The lower half of a slide-in battery's case holds the cell and keeps the pack in the aircraft until a hand pulls it with 10 to 30 N; 100,000 a year. Measured from the pack's nose on its centre line at the joint with the lid (31 × 57 mm outline), the cell is 27 × 48.1 × 9.5 mm and starts at y 7.3 on 0.15 mm tape, a charge board 26.6 mm wide and 0.8 mm thick stands at y 5, and sockets of 9 × 5 mm at x 4.5 and 7.5 × 2.5 mm at x −7.4 face forward at z −0.25. The bay has rails at z −6.55, side walls 15.8 mm out that are interrupted from y 43.8 to 46.5 and reach z 4.2, a mouth from z −6.75 to 6.25 for the 12.5 mm high pack, and a sill notch 1.7 mm wide at x 1.6 down to z −7.95, which must refuse a pack inserted upside down or backwards.

Retention and keying can both be moulded into the case, so the tray is one ABS part with 1.1 mm walls and no separate spring.

Each catch is a tongue of the side wall, 5.6 mm wide and 7.4 mm long, freed by two slits. It rises past the joint, because the length is needed for bending. Its bump stands 0.8 mm proud and must move in by 0.5 mm to pass the bay wall. The strain is 1.5 × 1.1 × 0.5 / 6.65² = 1.9 %.

The bump's holding face slopes at 50°, so a firm pull releases it. The pair should hold about 17 to 22 N, to be tested.

A ridge 1 mm wide and 1.2 mm high runs under the pack at x 1.6. Turned over or end for end, it misses the notch and stops the pack at the bay's mouth.

Ribs hold the charge board upright, with 0.05 mm of play on each face at their foot. A lip 0.4 mm high locates the lid.

CAD program (FreeCAD, mm):

```python
"""Battery tray. The brief's datum, at the pack's nose, lies at (0, -21, 47) here."""

import math
import FreeCAD as App
import Part
from FreeCAD import Vector

WALL = 1.2
THIN = 1.0
DRAFT, RIB_DRAFT = 1, 0.6
PACK_W, PACK_FOOT, PACK_SEAM, PACK_TOP = 31, 40.5, 47, 53
PACK_REAR, PACK_CORNER, PACK_EDGE = 36, 4, 2.8
PACK_NOSE = -21
PACK_WALL = 1.1
PACK_LIP = 0.4
CATCH_Y, CATCH_W, CATCH_SLIT, CATCH_TOP, CATCH_ROOT, CATCH_BUMP, BUMP_H = 24.8, 5.6, 1, 50.6, 43.2, 0.8, 1.5
CATCH_HOLD = 50  # the slope of the bump's holding face
RIDGE_X, RIDGE_H, RIDGE_REAR = 1.6, 1.2, 26  # under the pack: it passes the mouth one way up and one way round
CHARGER_Y = -16
CHARGER_W = 26.6
SMALL_BOARD_T = 0.8
POWER_X = 4.5
POWER_W = 9
POWER_H = 5
USB_X, USB_W, USB_H = -7.4, 7.5, 2.5  # micro USB type B socket
PACK_Z = (PACK_FOOT + PACK_TOP) / 2


def outline(xs, ys, z, inset=0, corner=0):
    """A rectangle at height z, drawn in by inset, with round corners if corner is given."""
    x0, x1 = min(xs) + inset, max(xs) - inset
    y0, y1 = min(ys) + inset, max(ys) - inset
    if not corner:
        return Part.makePolygon([Vector(x0, y0, z), Vector(x1, y0, z), Vector(x1, y1, z), Vector(x0, y1, z), Vector(x0, y0, z)])
    r = corner - inset
    centres = ((x1 - r, y1 - r), (x0 + r, y1 - r), (x0 + r, y0 + r), (x1 - r, y0 + r))
    arcs = [Part.makeCircle(r, Vector(x, y, z), Vector(0, 0, 1), 90 * i, 90 * i + 90) for i, (x, y) in enumerate(centres)]
    edges = []
    for arc, following in zip(arcs, arcs[1:] + arcs[:1]):
        edges += [arc, Part.makeLine(arc.Vertexes[-1].Point, following.Vertexes[0].Point)]
    return Part.Wire(edges)


def block(xs, ys, root, tip, draft=RIB_DRAFT, corner=0):
    """A drafted rib, pad or pocket along z, which spans xs and ys at its root."""
    base = outline(xs, ys, root, 0, corner)
    if not draft:
        return Part.Face(base).extrude(Vector(0, 0, tip - root))
    inset = abs(tip - root) * math.tan(math.radians(draft))
    return Part.makeLoft([base, outline(xs, ys, tip, inset, corner)], True, True)


def about(middle, width):
    return middle - width / 2, middle + width / 2


def tub(xs, ys, rim, floor, corner, edge):
    """A drafted, round-edged body from its rim to its floor."""
    solid = block(xs, ys, rim, floor, DRAFT, corner)
    return solid.makeFillet(edge, [e for e in solid.Edges if abs(e.CenterOfMass.z - floor) < 1e-3])


def pack_body(floor, inset=0):
    way = math.copysign(1, floor - PACK_SEAM)
    return tub(about(0, PACK_W - 2 * inset), (PACK_NOSE + inset, PACK_REAR - inset), PACK_SEAM, floor - way * inset, PACK_CORNER - inset, PACK_EDGE - inset)


def pack_band(inset, low, high):
    return block(about(0, PACK_W - 2 * inset), (PACK_NOSE + inset, PACK_REAR - inset), low, high, 0, PACK_CORNER - inset)


def pack_ports():
    """Windows in the nose for the power and the charging socket."""
    return [block(about(x, w + 0.3), (PACK_NOSE - 1, PACK_NOSE + 2), *about(PACK_Z, h + 0.3), 0) for x, w, h in ((POWER_X, POWER_W, POWER_H), (USB_X, USB_W, USB_H))]


def pack_half(floor):
    ribs = []  # slots for the charge board
    body = pack_body(floor, PACK_WALL / 2)
    for s in (1, -1):
        for y in (CHARGER_Y - 0.05 - WALL / 2, CHARGER_Y + SMALL_BOARD_T + 0.05 + WALL / 2):
            rib = block((s * (CHARGER_W / 2 - 0.8), s * PACK_W / 2), about(y, WALL), floor, PACK_SEAM + math.copysign(1, floor - PACK_SEAM))
            ribs.append(rib.common(body))
    half = pack_body(floor).cut(pack_body(floor, PACK_WALL))
    for rib in ribs:
        half = half.fuse(rib)
    return half.removeSplitter()


def catch_slits(s):
    xs = s * (PACK_W / 2 - 2), s * (PACK_W / 2 + 1)
    return [block(xs, about(y, CATCH_SLIT), CATCH_ROOT, CATCH_TOP, -RIB_DRAFT) for y in about(CATCH_Y, CATCH_W + CATCH_SLIT)]


def make_battery_tray():
    side, back = PACK_W / 2, 0.3 + (CATCH_BUMP + 0.2) / math.tan(math.radians(CATCH_HOLD))
    tray = pack_half(PACK_FOOT)
    tray = tray.fuse(block(about(RIDGE_X, THIN), (PACK_NOSE + PACK_EDGE + 0.2, RIDGE_REAR), PACK_FOOT, PACK_FOOT - RIDGE_H))
    lip = pack_band(PACK_WALL / 2 + 0.03, PACK_SEAM, PACK_SEAM + PACK_LIP).cut(pack_band(PACK_WALL, PACK_SEAM, PACK_SEAM + PACK_LIP))
    tray = tray.fuse(lip).removeSplitter()
    for port in pack_ports():
        tray = tray.cut(port)
    for s in (1, -1):
        # a catch: a tongue of the side wall, with a bump that has a ramp each way; the pair holds 17 to 22 N, fifty times the pack's weight
        tray = tray.fuse(block((s * (side - PACK_WALL), s * side), about(CATCH_Y, CATCH_W), PACK_SEAM, CATCH_TOP)).removeSplitter()
        for slit in catch_slits(s):
            tray = tray.cut(slit)
        points = [Vector(s * (side + out), CATCH_Y + y, CATCH_TOP) for out, y in ((-0.2, -1.9), (CATCH_BUMP, -0.2), (CATCH_BUMP, 0.3), (-0.2, back))]
        bump = Part.Face(Part.makePolygon(points + points[:1])).extrude(Vector(0, 0, -BUMP_H))
        tray = tray.fuse(bump).removeSplitter()
    return tray


result = make_battery_tray()
Part.show(result)
```
